An air regulator sits behind a flat aluminium plate on a paint robot's arm, with its three knobs poking through. We need a seal between block and plate, so that purge air at 3 mbar doesn't leak out round the knobs and solvent mist doesn't get in.

From the middle knob: the block's face is 38 x 144 mm with 6 mm corners. Threaded necks, M25, stand on the long centre line at 0 and ±53 mm and pass through 26 mm holes in the plate. Two M5 screws cross the joint at ±26.5 mm on the same line. Screws and panel nuts pull the block up tight. The space between block and plate may be up to 1.8 mm when tight. One for each robot, 300 a year.

Three necks and two screws cross one flat joint, so a single gasket can seal all five, and nobody can forget a ring.

It is die-cut from 2 mm FKM sheet, which stands solvent. Tightened to 1.7 mm it stays inside the 1.8 mm allowed and is squeezed by 15 %.

The outline is the block's own, 38 x 144 mm with 6 mm corners, so all of the face supports it. The neck holes are 26 mm, like those in the plate. That leaves 6 mm of rubber at the sides and at both ends, the narrowest band in the part. The screw holes are 5.5 mm, with nearly 11 mm to the neck holes on either side. The necks also hold the gasket in place while the plate is put on; the screws go in next, and the panel nuts go on last.

The part in FreeCAD (millimetres):

```python
"""Regulator gasket. The origin is the centre of the plate: the middle knob is at x = -29, y = -118, and the row of knobs runs along y."""

import FreeCAD as App
import Part
from FreeCAD import Vector

GASKET_SHEET = 2
CLEAR = {3: 3.4, 4: 4.5, 5: 5.5, 6: 6.6, 8: 9, 10: 11, 12: 13.5, 16: 17.5, 20: 24}
FRONT_PLATE_Z = 530
KNOB_Y, KNOB_Z, KNOB_PITCH = -29, 412, 53

KNOBS = [Vector(KNOB_Y, KNOB_Z - FRONT_PLATE_Z + k * KNOB_PITCH, 0) for k in (-1, 0, 1)]
REGULATOR_HOLES = [KNOBS[1] + Vector(0, y, 0) for y in (-KNOB_PITCH / 2, KNOB_PITCH / 2)]


def rounded(width, height, radius, thickness, centre):
    plate = Part.makeBox(width, height, thickness, centre - Vector(width / 2, height / 2, 0))
    corners = [e for e in plate.Edges if abs(e.Length - thickness) < 1e-6]
    return plate.makeFillet(radius, corners)


KNOB_HOLE = 26

gasket = rounded(38, 2 * KNOB_PITCH + 38, 6, GASKET_SHEET, KNOBS[1])
holes = [Part.makeCylinder(CLEAR[5] / 2, GASKET_SHEET + 2, p - Vector(0, 0, 1)) for p in REGULATOR_HOLES]
holes += [Part.makeCylinder(KNOB_HOLE / 2, GASKET_SHEET + 2, p - Vector(0, 0, 1)) for p in KNOBS]

result = gasket.cut(holes)
Part.show(result)
```
